A small quadcopter carries up to 3.2 kg on a strap under its belly; this part takes the strap and clamps the inner ends of four 6 mm thick arms against a plate above, which already locates them. Measured from the craft's centre, with y fore and aft, eight M3 screws with 5.7 mm heads come up from below at (±10, ±35.5) and (±21.5, ±24.5) mm, and the strap has the free 39 mm between the front and rear arm ends. Four more M3 screws, at (±15.25, ±15.25) with their heads down, hold electronics to the upper plate and must come out downward past this part; manoeuvres raise the load to about 65 N, the craft must be light and cheap, and 1,000 are needed a year.

The job is flat clamping with a modest hanging load, so I rout the plate from 3 mm phenolic laminate. It needs no tooling and weighs about half as much as aluminium of the same thickness.

The plate is 84 mm long and 52 mm wide at the screws, but narrows to 41 mm in the middle, which keeps the strap from creeping fore and aft. Square edges could chafe through the strap and drop the load, so the whole outline is rounded to a 1 mm radius, top and bottom. A stock corner-rounding cutter does this in one pass a face, and the round stops 0.65 mm short of the nearest screw head. The weakest section crosses the 10 mm centre hole, where 31 mm of width remains. With 65 N in the middle of the 49 mm between screw rows, the stress is (65 x 49 / 4) / (31 x 3² / 6) = 17 MPa. The rounded edges take 2% off the section modulus, which makes it 17.5 MPa.

The eight clamp holes are 3.2 mm. They are loose on purpose, since the upper plate does the locating. The four inner holes are 6.2 mm, so a 5.7 mm screw head passes with 0.25 mm all round. Both ends have a shallow notch.

The model, in FreeCAD:

```python
"""Base plate."""

import math

import FreeCAD as App
import Part
from FreeCAD import Vector

CORNERS = [(1, 1), (-1, 1), (-1, -1), (1, -1)]
BASE_T = 3
M3_CLEAR = 3.2
MID_POST = (10, 35.5)
ARM_NUT = (21.5, 24.5)
STACK_PITCH = 30.5
MID_POSTS = [(a * MID_POST[0], b * MID_POST[1]) for a, b in CORNERS]
ARM_NUTS = [(a * ARM_NUT[0], b * ARM_NUT[1]) for a, b in CORNERS]
STACK = [(a * STACK_PITCH / 2, b * STACK_PITCH / 2) for a, b in CORNERS]
VENT_D = 10
BASE_HALF = [(4, -38, 4), (6, -42, 3), (16, -42, 4), (26, -29, 4), (26, -21, 6), (20.5, -7, 20),
             (20.5, 7, 20), (26, 21, 6), (26, 29, 4), (16, 42, 4), (6, 42, 3), (4, 38, 4)]
KEY_HOLE = 6.2  # lets the stack screws through the base plate
EDGE_R = 1  # the strap bends round the long sides, and square edges would chafe it


def outline(corners):
    """A closed outline with a radius at each corner."""
    points = [Vector(x, y, 0) for x, y, _ in corners]
    arcs = []
    for i, (_, _, radius) in enumerate(corners):
        corner = points[i]
        back = (points[i - 1] - corner).normalize()
        ahead = (points[(i + 1) % len(points)] - corner).normalize()
        half_angle = back.getAngle(ahead) / 2
        tangent = radius / math.tan(half_angle)
        inward = (back + ahead).normalize()
        arcs.append((corner + back * tangent,
                     corner + inward * (radius / math.sin(half_angle) - radius),
                     corner + ahead * tangent))
    edges = []
    for i, (start, middle, end) in enumerate(arcs):
        edges.append(Part.LineSegment(arcs[i - 1][2], start).toShape())
        edges.append(Part.Arc(start, middle, end).toShape())
    return Part.Face(Part.Wire(edges))


def both_halves(half):
    return half + [(-x, y, r) for x, y, r in reversed(half) if x]


plate = outline(both_halves(BASE_HALF)).extrude(Vector(0, 0, BASE_T))
plate = plate.makeFillet(EDGE_R, [e for e in plate.Edges if e.BoundBox.ZLength < BASE_T / 2])

holes = [Part.makeCylinder(VENT_D / 2, BASE_T)]
holes += [Part.makeCylinder(M3_CLEAR / 2, BASE_T, Vector(x, y, 0)) for x, y in MID_POSTS + ARM_NUTS]
holes += [Part.makeCylinder(KEY_HOLE / 2, BASE_T, Vector(x, y, 0)) for x, y in STACK]

result = plate.cut(holes)
Part.show(result)
```
